In a robot's wrist, two short shafts each carry a mitre gear at one end and a spur gear at the other; 400 are needed a year. Measure from the mitre gears' apex. The mitre gear fills 18.5 to 42 mm and is pressed on, with its own set screw. Ball bearings, 20 × 42 × 12 mm, sit at 42 to 54 and 86 to 98 mm, their outer rings held apart by a 31.9 mm wide shoulder in the housing. The spur gear's hub fills 98 to 116 mm and has to be clamped endways. Both gears have 20 mm bores and keyways for 6 × 6 mm keys. Peak torque is 27 N m, at up to 2,430 rpm.

Clamping the spur gear must not squeeze the bearings' balls. The shaft therefore has a collar in its middle, 25 mm across and 32 long, which spaces the inner rings. That is 0.1 mm more than the shoulder between the outer rings, so these keep a little play.

Both ends are ground to 20.01 mm, a light press for the bearings' rings and the mitre gear. The shaft runs from 19 to 115.5 mm. It stops 0.5 mm inside the spur gear, so that a washer under an M6 screw in its end bears on the gear and not on the shaft.

Two closed keyways, 3.5 mm deep, take 16 mm keys. The key pushes with 27 N m / 10 mm = 2.7 kN on 10 × 2.5 mm of straight flank, 108 MPa. The shaft is turned from 42CrMo4 bar, tapped, slotted and then ground on both seats.

CAD program (CadQuery, mm):

```python
"""Cross shaft."""

import cadquery as cq

GRIP = 0.01  # the interference of a bearing ring, on this shaft's diameter

GEAR_FLOOR = 95
KEY_WIDTH, KEY_HEIGHT, KEY_LENGTH, KEY_SUNK = 6, 6, 16, 3.5  # DIN 6885 A


def shaft_keyway(shaft, middle):
    """The solid that a keyway takes out of a shaft along z."""
    place = cq.Plane(origin=(shaft / 2 - KEY_SUNK, 0, middle), xDir=(0, 0, 1), normal=(1, 0, 0))
    return cq.Workplane(place).slot2D(KEY_LENGTH, KEY_WIDTH).extrude(KEY_HEIGHT)


TWIST_BAR = 20
SMALL_BEARING = (20, 42, 12)
MITRE_BACK = 42  # from a small mitre gear's apex to its back, and to the 6004 behind it
SLEEVE_TOP = GEAR_FLOOR + 3
CROSS_COLLAR = (MITRE_BACK + SMALL_BEARING[2], SLEEVE_TOP - SMALL_BEARING[2])
WRIST_TEETH_END = SLEEVE_TOP + 18
CROSS_SEAT = (TWIST_BAR + GRIP) / 2
CROSS_SHAFT = (19, WRIST_TEETH_END - 0.5)
CROSS_KEYS = (31, SLEEVE_TOP + 8.5)

collar = (
    cq.Workplane("XY", origin=(0, 0, CROSS_COLLAR[0]))
    .circle(12.5)
    .extrude(CROSS_COLLAR[1] - CROSS_COLLAR[0])
    .edges("%CIRCLE")
    .chamfer(0.3)
)

# M6 thread 13 deep, in a tapping hole 15 deep
part = (
    cq.Workplane("XY", origin=(0, 0, CROSS_SHAFT[0]))
    .circle(CROSS_SEAT)
    .extrude(CROSS_SHAFT[1] - CROSS_SHAFT[0])
    .edges("%CIRCLE")
    .chamfer(0.8)
    .union(collar)
    .faces(">Z")
    .workplane(origin=(0, 0, CROSS_SHAFT[1]))
    .cboreHole(5, 6, 13, depth=15)
)

for middle in CROSS_KEYS:
    part = part.cut(shaft_keyway(TWIST_BAR, middle))

result = part
```
